This is the lower half of the fork that holds a propeller's two folding blades; a separate cap closes it from above. Datum is the rotor's axis and the motor's flat top; sizes in mm.

The motor's top has four M4 threads on a 22 × 32 rectangle, and a shaft head, 18 across, stands 1.5 proud in its middle. The blades pivot at 40 on either side. Each root is 25 wide, 6.2 thick and rounded to 12.5 about its pivot, with a 0.8 washer above and below. It turns on a 10 mm bush, clamped from above by an M5 bolt. A wave spring, 16 across and 1.6 high when fitted, presses each lower washer.

Each blade pulls outward with 1.8 kN. The motor's torque peaks at 5.7 N m. Blades must fold about 90 degrees either way and stop there. Keep it light and true-running. 12,000 a year.

The blades' pull and the need to run true point to 7075, milled from above and then from below.

A recess of 18.06 mm underneath centres the hub on the shaft head. Four M4 screws carry the torque through a 6 mm flange, 48 mm across. The bar that holds the blades is 10 mm thick and 24 mm wide.

Each bush sinks 3.4 mm into the bar, the last 2 mm in a close seat, so this seat and not the bolt takes the pull: 1,800 / (10 × 2) = 90 MPa if the cap took none of it. Round it a pocket 1.4 mm deep holds the spring, with 0.2 mm of play above.

A block 8 mm high fills the middle, which is root, two washers and that play. The cap rests on it, with two M4 threads at 23 mm. The block's ends lie 0.2 mm from the roots, whose flat sides meet them at 91 degrees. A pocket in the middle saves weight.

The model, in FreeCAD:

```python
"""Blade hub. Lower half of the blade fork; the ends of its block stop the folding blades."""

import FreeCAD as App
import Part
from FreeCAD import Vector

CLEAR = {3: 3.4, 4: 4.5, 5: 5.5}
SHAFT_HEAD_D = 18
PILOT_PLAY = 0.06
PILOT_DEPTH = 2
BLADE_PIVOT_X = 40
ROOT_R = 12.5
ROOT_T = 6.2
BLADE_BUSH_D = 10
BLADE_BUSH_SUNK = 3.4
BLADE_BUSH_PLAY = 0.03
WASHER_T = 0.8
FORK_PLAY = 0.2
SPRING_POCKET_D, SPRING_POCKET_H = 16.4, 1.4
PROP_HUB_T, PROP_FLANGE_T, PROP_HUB_W, PROP_HUB_BULGE, PROP_BLOCK_W, PROP_POCKET = 10, 6, 24, 24, 22, (34, 14)
PROP_BLOCK_X = BLADE_PIVOT_X - ROOT_R - FORK_PLAY
PROP_SCREWS = [(x, y) for x in (-11, 11) for y in (-16, 16)]
CAP_SCREW_X = 23
FORK_GAP = ROOT_T + 2 * WASHER_T + FORK_PLAY


def slot(centers, width, height, z=0):
    """Upright slot along x, with its end arcs the given distance apart."""
    x, r = centers / 2, width / 2
    wire = Part.Wire([
        Part.LineSegment(Vector(-x, -r, z), Vector(x, -r, z)).toShape(),
        Part.Arc(Vector(x, -r, z), Vector(x + r, 0, z), Vector(x, r, z)).toShape(),
        Part.LineSegment(Vector(x, r, z), Vector(-x, r, z)).toShape(),
        Part.Arc(Vector(-x, r, z), Vector(-x - r, 0, z), Vector(-x, -r, z)).toShape(),
    ])
    return Part.Face(wire).extrude(Vector(0, 0, height))


flange = slot(2 * BLADE_PIVOT_X, PROP_HUB_W, PROP_FLANGE_T)
flange = flange.fuse(Part.makeCylinder(PROP_HUB_BULGE, PROP_FLANGE_T)).removeSplitter()
corners = [
    e for e in flange.Edges
    if e.BoundBox.ZLength > PROP_FLANGE_T / 2
    and abs(abs(e.CenterOfMass.y) - PROP_HUB_W / 2) < 0.01
    and abs(e.CenterOfMass.x) < PROP_HUB_BULGE
]
flange = flange.makeFillet(10, corners)

block = Part.makeBox(2 * PROP_BLOCK_X, PROP_BLOCK_W, FORK_GAP, Vector(-PROP_BLOCK_X, -PROP_BLOCK_W / 2, PROP_HUB_T))
hub = flange.multiFuse([slot(2 * BLADE_PIVOT_X, PROP_HUB_W, PROP_HUB_T), block]).removeSplitter()

cuts = [
    slot(PROP_POCKET[0] - PROP_POCKET[1], PROP_POCKET[1], PROP_HUB_T + FORK_GAP, PROP_FLANGE_T),
    Part.makeCylinder((SHAFT_HEAD_D + PILOT_PLAY) / 2, PILOT_DEPTH),
]
for x, y in PROP_SCREWS:
    cuts.append(Part.makeCylinder(CLEAR[4] / 2, PROP_HUB_T, Vector(x, y, 0)))
for s in (-1, 1):
    cuts.append(Part.makeCylinder(4 / 2, PROP_HUB_T + FORK_GAP, Vector(s * CAP_SCREW_X, 0, 0)))
for s in (-1, 1):
    x = s * BLADE_PIVOT_X
    cuts.append(Part.makeCylinder(5 / 2, PROP_HUB_T, Vector(x, 0, 0)))
    cuts.append(Part.makeCylinder((BLADE_BUSH_D + BLADE_BUSH_PLAY) / 2, BLADE_BUSH_SUNK, Vector(x, 0, PROP_HUB_T - BLADE_BUSH_SUNK)))
    cuts.append(Part.makeCylinder(SPRING_POCKET_D / 2, SPRING_POCKET_H, Vector(x, 0, PROP_HUB_T - SPRING_POCKET_H)))

for tool in cuts:
    hub = hub.cut(tool)

result = hub.removeSplitter()
Part.show(result)
```
